Foil heaters keep a telescope's metering tube at an even temperature in orbit, and they need a cover that stops their heat from radiating away. The tube is 280 mm across; the heaters on it are 0.3 mm thick and 100 mm wide, and form three pairs of half shells along it, each half spanning 176 degrees, with their leads coming off in the gap between the halves. Rings close off the tube at both ends and leave 376 mm free between their faces. Equipment panels pass 152 mm from the tube's axis and must not be touched. The cover carries no load but its own at launch, works in vacuum, and goes on after the heaters are bonded. Twelve telescopes are built a year.

Metallised fabric, 1 mm thick, follows the tube. Its metal face lies outside, where it radiates little of the heat that reaches it through the bond. I use two equal halves, since a single sleeve could not be slipped on past the end rings. Each is cut flat by laser, curved over a drum to an inner radius of 140.3 mm, and bonded on the heaters.

Each half spans 172 degrees. That is 2 degrees less at each edge than the three heaters under it, so the heaters' edges stay free for their leads, and the two halves leave a gap of about 20 mm for them to leave by. The length is 372 mm, which keeps 2 mm clear of each ring, so the fabric neither rides up on a ring nor touches it. The outside lies at radius 141.3, some 10 mm below the panels.

The model, in build123d:

```python
"""Tube blanket."""

import math
from functools import cache
from build123d import *

BAY = 400
TUBE_D = 280
RING_T = 12
HEATER_T = 0.3
HEATER_A = 88
BLANKET_T = 1
TUBE_BLANKET_R, TUBE_BLANKET_A = TUBE_D / 2 + HEATER_T + BLANKET_T, HEATER_A - 2


def sin(a):
    return math.sin(math.radians(a))


def cos(a):
    return math.cos(math.radians(a))


def clock(r, a):
    """y and z of the point at radius r and clock angle a."""
    return -r * sin(a), r * cos(a)


def spaced(first, last, steps):
    return [first + (last - first) * k / steps for k in range(steps + 1)]


def rolled_section(x, r, t, first, last):
    """The edge of a rolled sheet of outer radius r, between two clock angles."""
    arcs = [[Vector(x, *clock(q, a)) for a in spaced(first, last, 2)] for q in (r, r - t)]
    return Face(Wire([Edge.make_three_point_arc(*arcs[0]), Edge.make_line(arcs[0][2], arcs[1][2]), Edge.make_three_point_arc(*arcs[1][::-1]), Edge.make_line(arcs[1][0], arcs[0][0])]))


@cache
def make_tube_blanket():
    """Two lie over the heaters and even out the tube's temperature; the heaters' leads pass between them"""
    with BuildPart() as part:
        extrude(rolled_section(0, TUBE_BLANKET_R, BLANKET_T, -TUBE_BLANKET_A, TUBE_BLANKET_A), BAY / 2 - RING_T - 2, dir=(1, 0, 0), both=True)
    return part.part


result = make_tube_blanket()
```
